A gripper's left finger is stiff nylon and needs a soft, grippy end. Datum: x = 0 is the plane where the two fingers meet; z runs from the finger's foot to its end.

- The finger's end tapers from 8.7 × 25.9 mm at z = 36 to 4.3 × 12.8 mm at z = 61, where it stops. Its inner face runs from x = 4 to x = 1.2.
- Six Ø1.6 holes cross it from inner to outer face, between z = 50 and 58.
- Below, its inner face slopes back to x = 5.8 at z = 22, where a ledge ends it. Two undercut grooves, Ø2.4 and 8 mm long, start there.
- Grip force 80 N, on objects from thin sheet to 95 mm wide, up to 1.5 kg.
- It must not peel off in rental use.
- Total length at most 75 mm. 400 a year.

Silicone grips well but is hard to glue, so it is moulded straight over the finger and locked by shape. It flows through the six cross holes, which tie the inner and outer skins together, and fills the two undercut grooves, which hold down the lower edge where peeling would start.

The gripping face comes to 0.05 mm from the meeting plane and stays parallel to it from z = 56 to the end at z = 69, so thin sheet is held flat. Over the nylon the inner skin is about 1.2 to 1.7 mm thick: enough to give a little, while the finger still carries the 80 N.

The last 8 mm beyond the nylon are solid silicone, a soft nose that bends when it hits the bench. It narrows to 10.8 mm across, with 2 mm rounded corners, to reach small things.

A tail of 1.5 mm silicone runs down the inner face to z = 22 for round objects held deep between the fingers. Flat sides touch only the end, as the tail leans back to x = 4.3. A small dimple marks the centre of the end.

CAD program (CadQuery, mm):

```python
"""Fingertip left."""

import cadquery as cq

FINGER_FOOT, FINGER_OUT, FINGER_HALF, TIP_FROM, TAIL_FROM, CORE_END, FINGER_L = 4.4, 36, 29.5, 36, 22, 61, 69
TIP_KEYS, TIP_KEY_D = [(y, 50 + 4 * k) for k in range(3) for y in (3.6 - 0.7 * k, 1.4 * k - 7.8)], 1.6  # across, along
TAIL_KEYS, TAIL_KEY_D = (-12, 7), 2.4


def finger_form():
    """Finger and tip as one shape. X = 0 is the gripper's middle, Z = 0 the finger's foot."""
    side = (
        cq.Workplane("YZ")
        .polyline([(-FINGER_HALF, 0), (FINGER_HALF, 0), (FINGER_HALF, 1), (14.5, 16), (10.8, TIP_FROM), (5, FINGER_L),
                   (-5.8, FINGER_L), (-17.3, TIP_FROM), (-FINGER_HALF, 1)])
        .close()
        .extrude(FINGER_OUT)
        .edges("|X and >Z").fillet(2)
        .edges(cq.selectors.NearestToPointSelector((FINGER_OUT / 2, 14.5, 16))).fillet(8)
    )
    plan = (
        cq.Workplane("XZ")
        .polyline([(7, 0), (FINGER_OUT, 0), (FINGER_OUT, FINGER_FOOT), (27.2, FINGER_FOOT), (13.7, TIP_FROM),
                   (3.9, FINGER_L + 1), (0.05, FINGER_L + 1), (0.05, 56)])
        .close()
        .extrude(FINGER_HALF, both=True)
    )
    # dimple that marks the tip's centre
    dimple = cq.Solid.makeCone(0.25, 0.5, 0.6, cq.Vector(2.1, -0.4, FINGER_L - 0.6), cq.Vector(0, 0, 1))
    return (
        cq.Workplane("XY")
        .box(2 * FINGER_OUT, 2 * FINGER_HALF, FINGER_L, centered=(True, True, False))
        .edges("|Z").fillet(7)
        .intersect(side)
        .intersect(plan)
        .cut(cq.Workplane(obj=dimple))
    )


def finger_core():
    """All that stays finger under the silicone, which is moulded through two rows of holes and into two undercut grooves"""
    neck, heel = cq.Vector(4, 0, TIP_FROM), cq.Vector(5.8, 0, TAIL_FROM)
    side = (
        cq.Workplane("YZ")
        .polyline([(-16.2, TIP_FROM), (9.7, TIP_FROM), (5.3, CORE_END), (-7.5, CORE_END)])
        .close()
        .extrude(FINGER_OUT)
    )
    tip_keys = cq.Workplane("YZ").pushPoints(TIP_KEYS).circle(TIP_KEY_D / 2).extrude(FINGER_OUT)
    root = (
        cq.Workplane("XZ")
        .polyline([(-10, -1), (50, -1), (50, TIP_FROM), (neck.x, TIP_FROM), (heel.x, TAIL_FROM), (-10, TAIL_FROM)])
        .close()
        .extrude(40, both=True)
    )
    core = (
        cq.Workplane("XZ")
        .polyline([(neck.x, TIP_FROM), (12.7, TIP_FROM), (5.5, CORE_END), (1.2, CORE_END)])
        .close()
        .extrude(FINGER_HALF, both=True)
        .intersect(side)
        .cut(tip_keys)
        .union(root)
    )
    for y in TAIL_KEYS:
        rim = cq.Wire.makeCircle(TAIL_KEY_D / 2, cq.Vector(heel.x + 0.8, y, TAIL_FROM), cq.Vector(0, 0, 1))
        groove = cq.Solid.extrudeLinear(rim, [], (neck - heel).normalized() * 8)
        core = core.cut(cq.Workplane(obj=groove))
    return core


result = finger_form().cut(finger_core())
```
